- In a gear pump, two floating bearing blocks are pressed on the gears by delivery oil behind them. This seal bounds that oil on a block's back.
- Groove in the block: 2.5 wide, 1.8 deep. From the two journal axes, 22 apart, its low-pressure wall runs at R8, with R3 over the waist between them. At the inlet side it turns outward at R3.75, and both ends open into the pump body's bores of 25.
- A flat cover closes the groove. The block can move up to 0.1 mm away from it.
- A hard strip, 0.9 wide and 0.8 high, lies along the low-pressure wall at the groove's mouth and must be kept against the cover.
- Pressure: up to 20 MPa from outside the curve, almost none inside.
- Warm mineral oil.
- Two per pump, 4,000 a year.

No stock ring follows this open, 3-shaped path, so the seal is pressed in a two-plate mould. Nitrile suits mineral oil. Its rebate opens upward, so the plates part without an undercut.

It is 2.15 high in a 1.8 groove, a squeeze of 0.35 / 2.15 = 16%. With the block 0.1 away from the cover, 12% remains.

At 20 MPa plain rubber would be pushed into that 0.1 gap. The rebate on the low-pressure side therefore holds the hard strip on a lip 1.2 thick. Lip and strip add up to 2.0 mm, so the lip pushes the strip across the gap and is still squeezed by 0.1.

The seal is 1.9 wide, which leaves 0.6 on the pressure side. Oil gets in there and presses the seal against the other wall, and the squeezed rubber has room to spread.

Each end reaches 0.3 past the bore's radius, so it is pressed against the pump body and leaves no path round it.

The part in OpenSCAD (millimetres):

```openscad
// Pressure seal. 80 Shore A; the backing strip lies in its rebate.

$fn = 96;
eps = 0.01;

CENTRES = 22;
GEAR_BORE = 25;
GEAR_AT = [[0, 0], [-CENTRES, 0]];
THREE_R = 8;
THREE_TURN = 11.75;
// the seal; its ends are pressed against the bore
THREE_W = 1.9;
THREE_H = 2.15;
THREE_LIP = 1.2;
THREE_OVER = 0.3;
BACKING_W = 0.9;

// Points of an arc from angle a to angle b, without its first.
function arc(centre, r, a, b) =
    let (n = ceil(abs(b - a) * $fn / 360))
    [for (i = [1:n]) let (t = a + (b - a) * i / n) centre + r * [cos(t), sin(t)]];

// At r from the journals: from the bore's wall beside the inlet, round each journal by the delivery side, and over the waist.
function three_line(r) =
    let (turn = THREE_TURN - r, beyond = GEAR_BORE / 2 + 1.5)
    concat(
        [[-turn, beyond], [-turn, THREE_TURN]],
        arc([0, THREE_TURN], turn, 180, 270),
        arc(GEAR_AT[0], r, 90, -180),
        arc([-CENTRES / 2, 0], CENTRES / 2 - r, 0, 180),
        arc(GEAR_AT[1], r, 0, -270),
        arc([-CENTRES, THREE_TURN], turn, -90, 0),
        [[turn - CENTRES, beyond]]
    );

// A strip along the low-pressure wall of the 3-shaped groove, its ends cut to a bore.
// It reaches past that wall by over.
module three_strip(width, bore, over = 0) {
    low = three_line(THREE_R - over);
    high = three_line(THREE_R + width);
    intersection() {
        polygon(concat(low, [for (i = [len(high) - 1:-1:0]) high[i]]));
        union() {
            for (centre = GEAR_AT)
                translate(centre) circle(d = bore);
        }
    }
}

module seal() {
    difference() {
        linear_extrude(THREE_H)
            three_strip(THREE_W, GEAR_BORE + 2 * THREE_OVER);
        translate([0, 0, THREE_LIP])
            linear_extrude(THREE_H)
                three_strip(BACKING_W, GEAR_BORE + 1, eps);
    }
}

seal();
```
